- Closes one end of a wind rotor and joins its two scoops to a hub.
- Datum: the rotor's axis. The scoops' arcs are centred at x = +56 and x = -56, half a turn apart.
- Scoop at +56: outer radius 76, 0.5 sheet, from 160 to 330 degrees about its centre. Its tabs are 12 degrees wide, at 170, 220, 270 and 320, and fold inward over the plate.
- Hub: 15.8 boss through the plate; M3 threads at radius 11, at 82, 202 and 322 degrees.
- Fixed frame parts begin at radius 140.
- Loads: 22 N of wind, 44 N outward from each scoop, with the reflective film on it, at 1,050 rpm, 0.6 N m to the hub.
- The rotor needs places for M4 balance washers and for a storm cord.
- Outdoors; 3,000 a year.

A full disc out to the tips would weigh about 144 g. I follow the scoops with an S instead, which in 1 mm 5052 is 39 g, and less mass at the rim makes balancing easier. Its tips reach radius 131, so they clear the frame by 9.

The rim runs 3 outside each scoop and leaves a 2.8 web beyond the slots to take the outward pull. The slots are 1 wide for 0.5 sheet, so the tabs go in by hand, and a laser can still cut them cleanly. The S is hollowed on its open side with a 135 radius, and its tips are rounded to 4.

A 4.5 hole near each tip takes balance washers or the cord. The centre has a 16 hole for the boss and three 3.4 holes. The plate is cut flat and painted, with no bend.

CAD program (FreeCAD, mm):

```python
"""End plate. An S that follows both scoops, with slots for their tabs."""

from math import cos, radians, sin, sqrt

import FreeCAD as App
import Part
from FreeCAD import Vector

M3_CLEAR = 3.4
M4_CLEAR = 4.5
SCOOP_ANGLES = (0, 180)
SCOOP_R = 76
SCOOP_OFFSET = 56
SCOOP_START, SCOOP_SPAN = 160, 170  # degrees from the line through both scoops' centres
TAB_ANGLES = range(10, 161, 50)
TAB_SPAN = 12
END_T, END_MARGIN, END_HOLLOW, END_ROUND = 1, 3, 135, 4  # thickness; rim outside a scoop; radii of the hollow edge and the tip
END_START, END_OVER = 190, 4  # degrees: where the rim begins, and how far it runs past the scoop
TAB_SLOT_W, TAB_SLOT_R, TAB_SLOT_SPAN = 1, SCOOP_R - 0.3, TAB_SPAN + 0.2
TIE_R, TIE_ANGLE = 62, 315  # a hole near each tip, for balance washers and to tie the rotor to a post in a storm
HUB_HOLE = 16
HUB_SCREW_R = 11
FLAT_ANGLE = 22


def polar(r, angle):
    return Vector(r * cos(radians(angle)), r * sin(radians(angle)), 0)


def circle_of(r, count, start=0):
    return [polar(r, start + i * 360 / count) for i in range(count)]


def prism(arcs):
    wire = Part.Wire([Part.Arc(*points).toShape() for points in arcs])
    return Part.Face(wire).extrude(Vector(0, 0, END_T))


HUB_HOLES = circle_of(HUB_SCREW_R, 3, 60 + FLAT_ANGLE)

centre, rim = Vector(SCOOP_OFFSET, 0, 0), SCOOP_R + END_MARGIN
end_stop = SCOOP_START + SCOOP_SPAN + END_OVER
waist, rim_mid, tip = (centre + polar(rim, a) for a in (END_START, (END_START + end_stop) / 2, end_stop))

# the hollow edge runs from a tip to the opposite waist and bends in towards the hub
chord = -waist - tip
sagitta = END_HOLLOW - sqrt(END_HOLLOW**2 - (chord.Length / 2) ** 2)
hollow_mid = tip + chord * 0.5 + Vector(-chord.y, chord.x, 0) * (sagitta / chord.Length)

plate = prism([
    (waist, rim_mid, tip),
    (tip, hollow_mid, -waist),
    (-waist, -rim_mid, -tip),
    (-tip, -hollow_mid, waist),
])
tip_edges = [e for e in plate.Edges if abs(e.CenterOfMass.x) > tip.x - 0.01]
plate = plate.makeFillet(END_ROUND, tip_edges)

plate = plate.cut(Part.makeCylinder(HUB_HOLE / 2, END_T))
for point in HUB_HOLES:
    plate = plate.cut(Part.makeCylinder(M3_CLEAR / 2, END_T, point))

# the tab slots and the tie hole of one scoop
inner, outer = TAB_SLOT_R - TAB_SLOT_W / 2, TAB_SLOT_R + TAB_SLOT_W / 2
openings = []
for a in TAB_ANGLES:
    mid = SCOOP_START + a
    start, end = mid - TAB_SLOT_SPAN / 2, mid + TAB_SLOT_SPAN / 2
    start_cap = polar(TAB_SLOT_R, start) + polar(TAB_SLOT_W / 2, start - 90)
    end_cap = polar(TAB_SLOT_R, end) + polar(TAB_SLOT_W / 2, end + 90)
    slot = prism([
        (polar(outer, start), polar(outer, mid), polar(outer, end)),
        (polar(outer, end), end_cap, polar(inner, end)),
        (polar(inner, end), polar(inner, mid), polar(inner, start)),
        (polar(inner, start), start_cap, polar(outer, start)),
    ])
    openings.append(slot.translated(centre))
openings.append(Part.makeCylinder(M4_CLEAR / 2, END_T, centre + polar(TIE_R, TIE_ANGLE)))

for angle in SCOOP_ANGLES:
    for opening in openings:
        plate = plate.cut(opening.rotated(Vector(0, 0, 0), Vector(0, 0, 1), angle))

result = plate
Part.show(result)
```
